Needed: 600 housings a year that join a robot's forearm to its wrist-roll reducer and hold four drive shafts. Datum: roll axis, z = 0 on the forearm's face, z toward the tool.
- Forearm: 148 mm pilot, 8 mm deep; M8 threads on 164 mm, every 30° except at 30°, 90° and 150°.
- Reducer: flange 184 mm at z = 72, spigot 146 mm, twelve M8 screws on 164 mm from 15°.
- Two 15 mm shafts, 60 mm out at 30° and 150°, with 36 mm pinions. They drive two 90 mm wheels on the axis, at z = 21 to 35 and 39 to 53. Each shaft runs in a 28 × 7 mm ball bearing and a 21 × 12 mm needle bearing; at 150° the needle bearing sits in a bridge.
- Bridge: 15 mm thick, on a ledge at z = 36. Two M6 screws 37° and two 6 mm dowels 26° to either side of 150°, all 60 mm out; dowel holes in place within 0.02 mm.
- On the axis, a 30 mm hollow shaft in a 42 × 7 mm bearing, and a 15 mm shaft inside it in a 28 × 7 mm bearing.
- An 80 mm square motor at z = −75: pilot 60 mm, four M5 screws on 90 mm.
- Oil on the wheel side, dry behind. The wheels must still dip with the forearm pointing down.
- Peak 1.7 kN m twist, 5 kN m bending.

Everything here hangs on bores that stay parallel and true, so one stiff iron body holds them all. It is sand-cast over one core, turned from both ends, bored on the mill, and its pilots are ground.

The body is 184 mm across, flush with the reducer, and 72 mm long. An 80 mm square boss runs back to the motor. The reducer's bore opens into two steps: a floor at z = 36 clears the upper wheel, and a 93 mm room down to z = 18 takes the lower one.

The 40 mm pinion rooms cut out to 80 mm radius, so no screw fits at 30° or 150°; the oil port takes 90°. That leaves nine forearm screws.

Lip seals sit between the wheels and the dry side. A curved pocket, cast down to z = 4, collects the air when the forearm points down, so the oil still reaches the wheels. Two weep holes drain any leak before it reaches the motor, except when the forearm points up: it then runs onto the motor's 3 mm pilot, and drains over its rim. The holes lie at z = −70, so their lower edge is then 0.5 mm below the pilot's face; at z = −67 they would leave 2.5 mm of oil standing on it, round the motor's shaft.

The part in FreeCAD (millimetres):

```python
"""Wrist housing."""

import math
import FreeCAD as App
import Part
from FreeCAD import Vector


class Holes:
    """Like holes: their mouths, the way out of the metal, diameter, depth, kind, and a counterbore (diameter, depth)."""

    def __init__(self, at, way, d, depth, kind="through", sink=(0, 0), fine=0):
        self.at = at
        self.way = way
        self.d = d
        self.depth = depth
        self.kind = kind  # through, reamed, tapped, tapped through
        self.sink = sink
        self.fine = fine  # the pitch of a fine thread


def polar(r, angle):
    return r * math.cos(math.radians(angle)), r * math.sin(math.radians(angle))


def ring(circle, count, first=0):
    return [polar(circle / 2, first + 360 * k / count) for k in range(count)]


def on_z(z, points):
    return [Vector(x, y, z) for x, y in points]


BACK = Vector(0, 1, 0)
FRONT = Vector(0, -1, 0)
UP = Vector(0, 0, 1)
DOWN = Vector(0, 0, -1)
PITCH = {5: 0.8, 6: 1, 8: 1.25}
CLEAR = {8: 9}  # ISO 273
BEARINGS = {"6902": (15, 28, 7), "6806": (30, 42, 7)}
BORE_CLIP = (28, 29.4, 1.2)  # DIN 472: bore, groove, thickness
TIGHT = 0.02
LEAD_IN = 0.5
RECESS = 4
PILOT_PLAY = 0.03  # of the spigots of motors, reducers and wrist in their H7 pilots
DRAFT = 2
PLUG_D = 10
PLUG_PITCH = 1
PLUG_SEAT = 16
HAND_MOTOR_FRAME, HAND_MOTOR_PILOT, HAND_MOTOR_CIRCLE = 80, 60, 90
GEAR_4_BODY, GEAR_4_FLANGE = 146, 184
GEAR_4_CASE_SCREWS = (164, 12, 15)  # circle, count, first angle
SHAFT_ANGLES = (30, 150)  # of the connecting shafts, round A4
WRIST_SCREWS = [polar(GEAR_4_CASE_SCREWS[0] / 2, a) for a in range(0, 360, 30) if a not in (*SHAFT_ANGLES, 90)]
WRIST_PILOT = 148
WRIST_PINION = (1.5, 22)  # module, teeth
A4_WHEEL = (1.5, 58)
SHAFT_OUT = WRIST_PINION[0] * (WRIST_PINION[1] + A4_WHEEL[1]) / 2
SHAFT_PLACES = [polar(SHAFT_OUT, a) for a in SHAFT_ANGLES]
SLEEVE_HOLE = 32
HOUSING_L, HOUSING_LEDGE, HOUSING_FLOOR, HOUSING_SPIGOT, HOUSING_BOSS = 72, 36, 18, 6, 75
PINION_ROOM = 40
WHEEL_ROOM = 93
TUBE_SEAL = (30, 40, 7)
HOUSING_SEAL_Z = HOUSING_FLOOR - 15
BEARING_SHOULDER = (25, 5)
MIDDLE_D = 30
MIDDLE_BORE = 21
SUPPORT_RING_T = 1.5
AIR_ROOM = (51, 32, 218, 132, 4)
BRIDGE_ARC = 37
BRIDGE_DOWEL = (6, 20)
BRIDGE_SCREWS, BRIDGE_PINS = ([polar(SHAFT_OUT, SHAFT_ANGLES[1] + side * a) for side in (1, -1)] for a in (BRIDGE_ARC, 26))
LOCATING = [(at, mouth, front - BEARINGS["6902"][2], front)
            for at, mouth, front in (*((at, 0, HOUSING_FLOOR - SUPPORT_RING_T) for at in SHAFT_PLACES), ((0, 0), -16, -5))]
HOUSING_HOLES = {
    "arm": Holes(on_z(HOUSING_L, WRIST_SCREWS), UP, CLEAR[8], HOUSING_L),
    "case": Holes(on_z(HOUSING_L, ring(*GEAR_4_CASE_SCREWS)), UP, 8, 17, "tapped"),
    "motor": Holes(on_z(-HOUSING_BOSS, ring(HAND_MOTOR_CIRCLE, 4, 45)), DOWN, 5, 11, "tapped"),
    "oil": Holes([Vector(0, GEAR_4_FLANGE / 2, 46)], BACK, PLUG_D, 19, "tapped through", (PLUG_SEAT, 3), PLUG_PITCH),
    "drain": Holes([Vector(21, -GEAR_4_FLANGE / 2, 42)], FRONT, PLUG_D, 25, "tapped through", (PLUG_SEAT, 6), PLUG_PITCH),
    "bridge": Holes(on_z(HOUSING_LEDGE, BRIDGE_SCREWS), UP, 6, 12, "tapped"),
    "dowels": Holes(on_z(HOUSING_LEDGE, BRIDGE_PINS), UP, BRIDGE_DOWEL[0] - TIGHT, BRIDGE_DOWEL[1] / 2, "reamed"),
}
# They reach 0.5 below the face of the motor's pilot, so that no oil stands on it
WEEP_HOLES = [Holes([Vector(0, way.y * (HAND_MOTOR_FRAME / 2 + 0.5), 5 - HOUSING_BOSS)], way, 5, 26) for way in (BACK, FRONT)]


def solid_of(side, at=(0, 0)):
    """Revolves a side line of (radius, height), filled in to the axis."""
    points = [Vector(r, 0, z) for r, z in [(0, side[0][1]), *side, (0, side[-1][1])]]
    face = Part.Face(Part.makePolygon(points + points[:1]))
    return face.revolve(Vector(0, 0, 0), UP, 360).translated(Vector(*at, 0))


def rod(d, z0, z1, at=(0, 0)):
    return Part.makeCylinder(d / 2, z1 - z0, Vector(*at, z0))


def bore(d, mouth, floor, at=(0, 0)):
    """A seat with a lead-in chamfer at its mouth."""
    inward = math.copysign(LEAD_IN, floor - mouth)
    return solid_of([(d / 2 + LEAD_IN, mouth), (d / 2, mouth + inward), (d / 2, floor)], at)


def rounded_square(width, corner, z):
    half = width / 2
    c = half - corner
    q = c + corner * math.sqrt(0.5)
    line = Part.LineSegment(Vector(half, -c, z), Vector(half, c, z)).toShape()
    arc = Part.Arc(Vector(half, c, z), Vector(q, q, z), Vector(c, half, z)).toShape()
    return Part.Wire([edge.rotated(Vector(0, 0, 0), UP, 90 * k) for k in range(4) for edge in (line, arc)])


def block(width, corner, z, depth):
    """A square cast block whose face is at z, with draft toward its root."""
    by = depth * math.tan(math.radians(DRAFT))
    return Part.makeLoft([rounded_square(width, corner, z), rounded_square(width + 2 * by, corner + by, z + depth)], True, True)


def drill(*sets):
    """Tools for sets of holes. Threads are plain at their major diameter, with the tap drill running on below."""
    tools = []
    for holes in sets:
        r, (sink_d, sink), pitch = holes.d / 2, holes.sink, holes.fine or PITCH.get(holes.d, 0)
        side = [(sink_d / 2, 1), (sink_d / 2, -sink), (r, -sink)] if sink else [(r, 1)]
        side += [(r, -holes.depth - ("through" in holes.kind))]
        if holes.kind == "tapped":
            side += [(r - pitch / 2, -holes.depth), (r - pitch / 2, -holes.depth - 2 * pitch)]
        tool = solid_of(side)
        turn = App.Rotation(UP, holes.way)
        tools += [tool.transformed(App.Placement(at, turn).toMatrix()) for at in holes.at]
    return tools


def housing_skin():
    body = rod(GEAR_4_FLANGE, 0, HOUSING_L)
    spigot = rod(WRIST_PILOT - PILOT_PLAY, -HOUSING_SPIGOT, 0)
    boss = block(HAND_MOTOR_FRAME, 8, -HOUSING_BOSS, HOUSING_BOSS - HOUSING_SPIGOT)
    return body.fuse(spigot).fuse(boss).removeSplitter()


def arc_slot(r, width, first, arc, z):
    """A slot along an arc, with round ends."""
    half, last = width / 2, first + arc

    def point(radius, angle):
        return Vector(*polar(radius, angle), z)

    start = point(r, first) - Vector(*polar(half, first + 90), 0)
    end = point(r, last) + Vector(*polar(half, last + 90), 0)
    middle = first + arc / 2
    return Part.Wire([
        Part.Arc(point(r + half, first), point(r + half, middle), point(r + half, last)).toShape(),
        Part.Arc(point(r + half, last), end, point(r - half, last)).toShape(),
        Part.Arc(point(r - half, last), point(r - half, middle), point(r - half, first)).toShape(),
        Part.Arc(point(r - half, first), start, point(r + half, first)).toShape(),
    ])


def air_room():
    r, width, first, arc, floor = AIR_ROOM
    top = HOUSING_LEDGE + RECESS
    by = (top - floor) * math.tan(math.radians(DRAFT))
    return Part.makeLoft([arc_slot(r, width, first, arc, top), arc_slot(r, width - 2 * by, first, arc, floor)], True, True)


def bore_clip_groove(z):
    return BORE_CLIP[1], z - BORE_CLIP[2] - 0.1, z


cuts = [air_room()]
# Turned so that the seam of the pilot falls in a pinion room
cuts.append(bore(GEAR_4_BODY, HOUSING_L, HOUSING_LEDGE).rotated(Vector(0, 0, 0), UP, SHAFT_ANGLES[0]))
cuts.append(rod(WHEEL_ROOM, HOUSING_FLOOR, HOUSING_LEDGE))
for at, floor in zip(SHAFT_PLACES, (HOUSING_LEDGE, HOUSING_FLOOR)):
    cuts.append(rod(PINION_ROOM, floor, HOUSING_L, at))
cuts.append(bore(MIDDLE_BORE - TIGHT, HOUSING_LEDGE, HOUSING_FLOOR, SHAFT_PLACES[0]))
cuts.append(bore(BEARINGS["6806"][1], HOUSING_FLOOR, HOUSING_FLOOR - BEARINGS["6806"][2]))
cuts.append(rod(TUBE_SEAL[1], HOUSING_SEAL_Z, HOUSING_FLOOR))
cuts.append(rod(MIDDLE_D + 2, -1, HOUSING_FLOOR))
for at, mouth, back, front in LOCATING:
    cuts.append(rod(SLEEVE_HOLE, -HOUSING_BOSS, mouth, at))
    cuts.append(bore(BEARINGS["6902"][1], mouth, front, at))
    cuts.append(rod(*bore_clip_groove(back), at))
    cuts.append(rod(BEARING_SHOULDER[0], front, front + BEARING_SHOULDER[1], at))
cuts.append(bore(HAND_MOTOR_PILOT, -HOUSING_BOSS, RECESS - HOUSING_BOSS))
cuts += drill(*HOUSING_HOLES.values(), *WEEP_HOLES)

housing = housing_skin()
for tool in cuts:
    housing = housing.cut(tool)

result = housing.removeSplitter()
Part.show(result)
```
